What we need is the spinning shell of a 22 mm outrunner that drives a drone propeller directly. Datum: motor's axis, frame face at z = 0.

- Flux ring: 26.06 mm outside, from z = 5.2 to 10.7, held in this part and running true.
- Shaft: ground to 5.025 mm, with a 6.5 mm collar whose top is at z = 12.4.
- Propeller: hub 11.4 mm across, seated at z = 15.7 and clamped by a nut on the shaft. The blades' lower edges dip about 1.3 mm below that seat.
- Copper inside reaches z = 11.9 at radius 9.8 mm.
- 6 N of thrust, 0.083 N·m, 36,000 rpm under load and 51,000 without.
- The winding makes up to 24 W and has only air to cool it.
- 12,000 a year, each balanced afterwards.

The ring's seat and the shaft's hole decide how true the rotor runs, so both are turned in one chucking. 7075-T6 keeps the spinning mass low and holds two press fits.

The ring presses into a 26 mm seat against a step at z = 10.7, with 1 mm of skirt round it at 28 mm outside. The shaft presses into a 5 mm hole 3.3 mm long. The flat roof at z = 12.4 lands on the shaft's collar, so the nut's pull goes into the shaft. The slope at the roof's edge clears the copper by about 0.3 mm.

Outside, a cone rises to a 10.4 mm hub that seats the propeller. It falls away fast enough for the low blade edges.

For cooling, sixteen windows are milled through the crown, about 230 mm² open. The spokes between them are 0.7 mm wide. At their inner ends 0.083 N·m comes to 15 N, under 1 N each, and 0.8 mm corner radii thicken the roots.

The model, in FreeCAD:

```python
"""Rotor bell."""

import math
import FreeCAD as App
import Part
from FreeCAD import Vector

LEAD_IN = 0.3
FLUX_H = 5.5
FLUX_SEAT_D = 26
BELL_D, BELL_Z, BELL_TOP = 28, 5.2, 15.7
BELL_LIP_R, BELL_WAIST_Z, BELL_SHOULDER_Z = 13.6, 7.6, 9.6
BELL_RIM = (11.8, 12.6)
BELL_HUB_R, BELL_HUB_Z = 5.2, 15.2
BELL_STEP_R, BELL_ROOF_R, BELL_ROOF_Z = 11.6, 9.7, 12.4
BELL_SPOKES, BELL_SPOKE_W, VENT_R, VENT_CORNER = 16, 0.7, (5.6, 11.3), 0.8
SHAFT_D = 5


def polyline(points):
    """Straight edges through (r, z) points."""
    return [Part.LineSegment(Vector(a[0], 0, a[1]), Vector(b[0], 0, b[1])).toShape() for a, b in zip(points, points[1:])]


def upright_arc(start, end):
    """An arc that leaves start parallel to the axis and curves inwards to end."""
    dr, dz = start[0] - end[0], end[1] - start[1]
    radius = (dr**2 + dz**2) / (2 * dr)
    centre = start[0] - radius
    half = math.atan2(dz, end[0] - centre) / 2
    middle = Vector(centre + radius * math.cos(half), 0, start[1] + radius * math.sin(half))
    return Part.Arc(Vector(start[0], 0, start[1]), middle, Vector(end[0], 0, end[1])).toShape()


def bell_outside():
    """The barrel-shaped skirt, the round shoulder and the cone up to the propeller's seat."""
    waist, shoulder = (BELL_D / 2, BELL_WAIST_Z), (BELL_D / 2, BELL_SHOULDER_Z)
    return [
        upright_arc(waist, (BELL_LIP_R, BELL_Z)),
        *polyline([waist, shoulder]),
        upright_arc(shoulder, BELL_RIM),
        *polyline([BELL_RIM, (BELL_HUB_R, BELL_HUB_Z), (BELL_HUB_R, BELL_TOP)]),
    ]


def bell_inside():
    skirt, step = FLUX_SEAT_D / 2, BELL_Z + FLUX_H
    return [(skirt + LEAD_IN / 2, BELL_Z), (skirt, BELL_Z + LEAD_IN), (skirt, step), (BELL_STEP_R, step), (BELL_ROOF_R, BELL_ROOF_Z),
            (SHAFT_D / 2 + LEAD_IN, BELL_ROOF_Z), (SHAFT_D / 2, BELL_ROOF_Z + LEAD_IN), (SHAFT_D / 2, BELL_TOP)]


def bell_vent():
    """One window of the bell, on +x."""
    half = math.pi / BELL_SPOKES
    side = [(x, x * math.tan(half) - BELL_SPOKE_W / 2 / math.cos(half)) for x in VENT_R]
    corners = [Vector(x, y, 0) for x, y in side + [(x, -y) for x, y in reversed(side)]]
    vent = Part.Face(Part.makePolygon(corners + corners[:1])).extrude(Vector(0, 0, BELL_TOP))
    upright = [e for e in vent.Edges if e.BoundBox.ZLength > BELL_TOP / 2]
    return vent.makeFillet(VENT_CORNER, upright)


inside = polyline([(BELL_HUB_R, BELL_TOP), *reversed(bell_inside()), (BELL_LIP_R, BELL_Z)])
profile = Part.Wire(bell_outside() + inside)
bell = Part.Face(profile).revolve(Vector(0, 0, 0), Vector(0, 0, 1), 360)

vent = bell_vent()
bell = bell.cut([vent.rotated(Vector(0, 0, 0), Vector(0, 0, 1), i * 360 / BELL_SPOKES) for i in range(BELL_SPOKES)])

result = bell
Part.show(result)
```
